An elbow joint is stopped at each end of its travel by an M12 socket-head screw with a rubber ring around its head. This part goes under the head.

- The screw stands in a tapped hole in a machined face of cast aluminium. Its head is Ø18 and 12 mm high.
- The ring is Ø25 outside, Ø18 inside and 14 mm long. It must not slide down to the aluminium, and must end level with the head.
- The moving shoulder passes 4 mm above the aluminium face, and should strike only where the ring has the screw's head behind it.
- Side load on the stop: about 8 kN. Screw preload: about 40 kN.
- The whole stop may stand no more than 18 mm high.
- Two per arm, 1,200 a year.

The head has to start where the shoulder does, 4 mm above the face, so the sleeve is 4 mm high and the stop 16 mm. It is a stepped ring turned from C45 bar and blackened.

The lower 2 mm is a foot of Ø25, which carries the ring's end. The upper 2 mm is a neck of Ø18, the same as the head, so the ring sits on one continuous cylinder. The bore is 12.5 mm.

The foot also protects the aluminium. At 40 kN it presses with 40,000 / 345 = 116 MPa. Under the head, where the bore is chamfered, the neck sees 40,000 / 84 = 476 MPa, which steel bears and the casting would not. Two outer edges are chamfered by 0.3 mm.

The bore's upper edge has a chamfer of 0.75 mm, to Ø14. The fillet under an M12 head may reach Ø13.7, 1.2 mm more than the bore, so on a sharp edge the head would ride on its fillet and not lie flat.

CAD program (FreeCAD, mm):

```python
"""Short stop sleeve."""

import math
import FreeCAD as App
import Part
from FreeCAD import Vector

HEAD = {3: (5.5, 2.5), 4: (7, 3), 5: (8.5, 4), 6: (10, 5), 8: (13, 6), 10: (16, 8), 12: (18, 10)}  # ISO 4762: diameter, key

STOP_D, STOP_BORE, STOP_RING, STOP_SCREW, SHORT_STOP = 25, 12.5, 14, 12, 16  # J3 stops: a rubber ring over a screw's head and its steel sleeve
STOP_GRIP = SHORT_STOP - STOP_SCREW


def lathed(profile):
    """Revolves (radius, z) corners about z."""
    points = [Vector(r, 0, z) for r, z in profile]
    section = Part.Face(Part.makePolygon(points + points[:1]))
    return section.revolve(Vector(0, 0, 0), Vector(0, 0, 1), 360)


def broken(profile, *corners, size):
    """The profile with those corners chamfered."""
    out = []
    for k, p in enumerate(profile):
        near = (profile[k - 1], profile[(k + 1) % len(profile)])
        out += [tuple(a + (b - a) * size / math.dist(p, q) for a, b in zip(p, q)) for q in near] if k in corners else [p]
    return out


STOP_NECK, STOP_FOOT = HEAD[STOP_SCREW][0], SHORT_STOP - STOP_RING  # the neck is as thick as the screw's head
STOP_SLEEVE = [(STOP_BORE / 2, 0), (STOP_D / 2, 0), (STOP_D / 2, STOP_FOOT), (STOP_NECK / 2, STOP_FOOT), (STOP_NECK / 2, STOP_GRIP), (STOP_BORE / 2, STOP_GRIP)]
STOP_SLEEVE = broken(broken(STOP_SLEEVE, 5, size=0.75), 1, 4, size=0.3)  # the bore's upper edge clears the fillet under the screw's head

result = lathed(STOP_SLEEVE)
Part.show(result)
```
